This ring carries the rollers of a gearbox needle bearing in a 72 mm H7 housing bore, on a 35 mm long seat between a shoulder with a fillet of up to 0.8 mm and a cover, and it must slide in by hand. Measured from the shaft axis and mid-width, thirty rollers 3.5 mm thick and 26.8 mm long run inside it on a 63.54 mm pitch circle, bearing over the middle 25.6 mm, and need end stops with 0.1 to 0.3 mm of total play; a cage 64.2 mm outside and 32.2 mm wide, with a 2.6 mm solid rim at each end, must be centred within 0.1 mm. The housing backs the ring under 10 kN running load and 30 kN shocks, oil at up to 110 °C arrives from a 4 mm passage at mid-width, at any angle, and 50,000 rings are needed a year.

The rollers set the raceway at 63.54 + 3.5 = 67.04 mm, which leaves a 2.48 mm wall inside the 72 mm outside. I use 100Cr6 bearing steel, turned from tube, through hardened and then ground, because the rollers press on it along lines.

Two integral ribs 27 mm apart give the rollers 0.2 mm of end play. Their 64.4 mm bores leave the cage 0.1 mm a side. A grinding wheel cannot cut a sharp corner at a rib, so each has an undercut 0.6 mm wide and 0.25 mm deep. That leaves 25.8 mm of raceway for the 25.6 mm that bears.

A groove 5.2 mm wide round the outside meets the 4 mm oil passage at any angle, and a 4.2 mm hole leads from its floor to the raceway. The groove is 0.7 mm deep, which keeps 1.78 mm of wall beneath it. The outer corners have a 1 mm radius to clear the housing fillet.

The model, in FreeCAD:

```python
"""Outer ring. Axis along z, origin at mid-width."""

import math

import FreeCAD as App
import Part
from FreeCAD import Vector

OUTSIDE_D = 72
WIDTH = 35
SHAFT_D = 60
RADIAL_PLAY = 0.04  # middle of F6
ROLLER_D = 3.5
ROLLER_L = 26.8  # both ends ground
END_PLAY = 0.2  # between the ribs and in the windows
PITCH_D = SHAFT_D + RADIAL_PLAY + ROLLER_D
CORNER_R = 1
RIB_D = 64.4  # ground; the rims of the cage run in it
RIB_CHAMFER = 0.2
RACE_D = PITCH_D + ROLLER_D  # raceway
RACE_L = ROLLER_L + END_PLAY  # between the ribs
UNDERCUT_W = 0.6  # run-out for the grinding wheel at each rib, beyond where the rollers bear
UNDERCUT_DEPTH = 0.25
UNDERCUT_R = 0.2
GROOVE_W = 5.2
GROOVE_DEPTH = 0.7
GROOVE_R = ((GROOVE_W / 2) ** 2 + GROOVE_DEPTH**2) / (2 * GROOVE_DEPTH)
OIL_HOLE_D = 4.2
OIL_HOLE_ANGLE = -97.5  # from +x


def centred_cylinder(diameter, length):
    return Part.makeCylinder(diameter / 2, length, Vector(0, 0, -length / 2))


def circular_edges(shape, diameter):
    return [
        e
        for e in shape.Edges
        if isinstance(e.Curve, Part.Circle) and abs(e.Curve.Radius - diameter / 2) < 1e-6
    ]


ring = centred_cylinder(OUTSIDE_D, WIDTH).cut(centred_cylinder(RIB_D, WIDTH))
ring = ring.makeChamfer(RIB_CHAMFER, circular_edges(ring, RIB_D))
ring = ring.makeFillet(CORNER_R, circular_edges(ring, OUTSIDE_D))

# raceway between the two ribs
ring = ring.cut(centred_cylinder(RACE_D, RACE_L))
undercut_d = RACE_D + 2 * UNDERCUT_DEPTH
undercut = centred_cylinder(undercut_d, UNDERCUT_W)
undercut = undercut.makeFillet(UNDERCUT_R, circular_edges(undercut, undercut_d))
for z in (-(RACE_L - UNDERCUT_W) / 2, (RACE_L - UNDERCUT_W) / 2):
    ring = ring.cut(undercut.translated(Vector(0, 0, z)))

# lubrication groove
groove = Part.makeTorus(OUTSIDE_D / 2 - GROOVE_DEPTH + GROOVE_R, GROOVE_R)
ring = ring.cut(groove)

# oil hole, from the groove's floor to the raceway
angle = math.radians(OIL_HOLE_ANGLE)
oil_hole = Part.makeCylinder(
    OIL_HOLE_D / 2,
    OUTSIDE_D / 2,
    Vector(0, 0, 0),
    Vector(math.cos(angle), math.sin(angle), 0),
)
result = ring.cut(oil_hole).removeSplitter()
Part.show(result)
```
